The rear-view camera of a pipe crawler sits in a case that must keep water out at 2 m depth, and this part closes the case from behind and carries the camera. The case is 76 mm square with its corners cut by 8 mm, and rounded by 5 mm where the cuts meet the sides. Its 56 mm bore has a 2 mm O-ring in a rebate at the mouth, 59 mm across and 2.6 mm deep, and its end face has M4 threads on a 56 mm square. The camera board must stand on the bore's axis, its rear face 39 mm inside the case's end face, held at M3 holes on a 28 mm square. Its connector faces back, 10 mm to one side. A 9 mm cable leaves there through an M16 x 1.5 gland. The closed case must be flushed with dry gas. We need 20 a year.

With the camera mounted on the back, everything can be wired and tested in the open before the case goes on. The back is milled from 6061-T6 on both sides, to the case's own outline.

The plate is 5 mm thick, with a spigot of 55.9 mm that enters the bore by 4 mm. The spigot centres the camera, backs up the O-ring, and makes the middle 9 mm thick. That depth is needed twice. The gland's M16 thread gets 9 mm of engagement, and the four M3 holes for 35 mm standoffs can stay blind with just over 1 mm of metal under their drill points. Spigot and standoffs together give the 39 mm.

The gland sits 12 mm off the axis, nearly in line with the board's connector. An M3 port on the other side, 20 mm out, lets the gas in through a 1.5 mm needle, round which the air leaves, and is then closed by a screw with thread sealant. The spigot's 1 mm chamfer leads it through the O-ring.

CAD program (build123d, mm):

```python
"""Camera back."""

from collections import namedtuple
from build123d import *

PITCH = {1.6: 0.35, 2: 0.4, 2.5: 0.45, 3: 0.5, 4: 0.7, 5: 0.8, 6: 1, 8: 1.25}
CLEAR = {1.6: 1.8, 2: 2.4, 2.5: 2.9, 3: 3.4, 4: 4.5, 5: 5.5, 6: 6.6, 8: 8.5}
Gland = namedtuple("Gland", "thread flats high cable")
GLAND_16 = Gland(16, 19, 22, 9.5)
PURGE = 3
CAMERA_W = 76
CAMERA_CORNER = 8
CAMERA_BACK = 5
CAMERA_BORE = 56
CAMERA_SCREWS = 56
CAMERA_GLAND_X = 12
CAMERA_SPIGOT = 4
CAMERA_PURGE_AT = (-20, 0)
MODULE_HOLES = 28
DOWN = (Align.CENTER, Align.CENTER, Align.MAX)


def grid_of(across, along, z=0):
    """The four corners of a rectangle about z."""
    return [Pos(i * across / 2, j * along / 2, z) for j in (-1, 1) for i in (-1, 1)]


def drilled(d, deep):
    """A hole that goes down from each current location."""
    Cylinder(d / 2, deep, align=DOWN, mode=Mode.SUBTRACT)


def tap_drill(d, pitch):
    return round(d - pitch + 0.01, 1) if d > 3 else round(d - pitch, 2)


def tapped(d, deep, pitch=None):
    """A blind thread, with the tap drill running on two pitches under it."""
    pitch = pitch or PITCH[d]
    drilled(d, deep)
    drilled(tap_drill(d, pitch), deep + 2 * pitch)


def camera_outline():
    with BuildSketch() as outline:
        Rectangle(CAMERA_W, CAMERA_W)
        chamfer(outline.vertices(), CAMERA_CORNER)
        fillet(outline.vertices(), 5)
    return outline.sketch


with BuildPart() as back:
    extrude(camera_outline(), amount=CAMERA_BACK)
    Cylinder((CAMERA_BORE - 0.1) / 2, CAMERA_SPIGOT, align=DOWN)
    chamfer(back.faces().sort_by(Axis.Z)[0].edges(), 1)
    with Locations(*grid_of(CAMERA_SCREWS, CAMERA_SCREWS, CAMERA_BACK)):
        drilled(CLEAR[4], CAMERA_BACK)
    with Locations((CAMERA_GLAND_X, 0, CAMERA_BACK)):
        drilled(GLAND_16.thread, CAMERA_BACK + CAMERA_SPIGOT)
    with Locations((*CAMERA_PURGE_AT, CAMERA_BACK)):
        drilled(PURGE, CAMERA_BACK + CAMERA_SPIGOT)
    with Locations(*[p * Rot(180, 0, 0) for p in grid_of(MODULE_HOLES, MODULE_HOLES, -CAMERA_SPIGOT)]):
        tapped(3, 6)

result = back.part
```
